Job: add lift low down in an underwater crawler, in a gap beside its suction motor. Each piece should displace at least 0.24 litres at 15 m depth and survive the 3 bar test. Twenty a year, two in each robot.

It goes against the vertical side of a beam. Datum is the beam's lower edge, midway between two M4 threads. These are 30 mm ahead and 30 mm behind, 8 mm up. The screws must stay tight for years.

Free room from the datum: 48 mm ahead to a spring guide, 49 mm behind to the screw heads on a plate, 77 mm up to a cable, 4 mm down to a moving tool. Outward there are 49 mm to a bracket, screw heads included. The bracket is put on after the float, and then covers the rear screw.

Closed-cell rigid foam is light and keeps its volume at depth, where soft foam would shrink. The grade must be rated for the 3 bar test.

The block is 92 × 74 × 40 mm. Less corners and holes it displaces 0.27 litres, above the 0.24 asked. It keeps 2 mm from the spring guide and 3 mm from the cable, and its lower edge is level with the beam's.

Foam creeps under a screw head, so the screws must not clamp it. The two holes are 8.2 mm, for 8 mm metal sleeves as long as the block is thick. The screw pulls on the sleeve, and a large washer only keeps the foam from sliding off. With 40 mm of foam, the washer and a 4 mm head, the stack ends 4 mm short of the bracket.

A slab is drilled and cut out; corners of 6 mm are less easily chipped.

CAD program (build123d, mm):

```python
"""Side float, drawn lying on the side that goes against the beam: the origin is the datum, y points up and z outward."""

import math
from build123d import *

DOWN = (0, 0, -1)
SIDES = (1, -1)
SPACER_D = 8  # plain spacers for M4
FOAM_R = 12
FOAM_SLEEVE_L = 40
SIDE_FLOAT_L = 92
SIDE_FLOAT_H = 74
SIDE_FLOAT_SCREW_Y = 30
BEARER_H = 16


def plain(at, along, d, depth, **more):
    return dict(at=at, along=along, d=d, depth=depth, **more)


def drill(holes):
    """Sinks the holes into the part that is being built."""
    start = (Align.CENTER, Align.CENTER, Align.MIN)
    for hole in holes:
        with Locations(Plane(hole["at"], z_dir=hole["along"])):
            Cylinder(hole.get("ream", hole["d"]) / 2, hole["depth"], align=start, mode=Mode.SUBTRACT)
            if "tap" in hole:
                Cylinder(hole["tap"] / 2, hole["tap_depth"], align=start, mode=Mode.SUBTRACT)
            if "countersink" in hole:
                Cone(hole["countersink"] / 2, 0, hole["countersink"] / 2, align=start, mode=Mode.SUBTRACT)
            if "lead_in" in hole:
                Cone(hole["lead_in"] / 2, 0, hole["lead_in"] / 2 / math.tan(math.radians(30)), align=start, mode=Mode.SUBTRACT)


def both_sides(points):
    return [(side * x, z) for side in SIDES for x, z in points]


SIDE_FLOAT_SCREW_POINTS = both_sides([(SIDE_FLOAT_SCREW_Y, BEARER_H / 2)])
SIDE_FLOAT_HOLES = [plain((x, y, FOAM_SLEEVE_L), DOWN, SPACER_D + 0.2, FOAM_SLEEVE_L) for x, y in SIDE_FLOAT_SCREW_POINTS]

with BuildPart() as block:
    with BuildSketch():
        RectangleRounded(SIDE_FLOAT_L, SIDE_FLOAT_H, FOAM_R / 2, align=(Align.CENTER, Align.MIN))
    extrude(amount=FOAM_SLEEVE_L)
    drill(SIDE_FLOAT_HOLES)

result = block.part
```
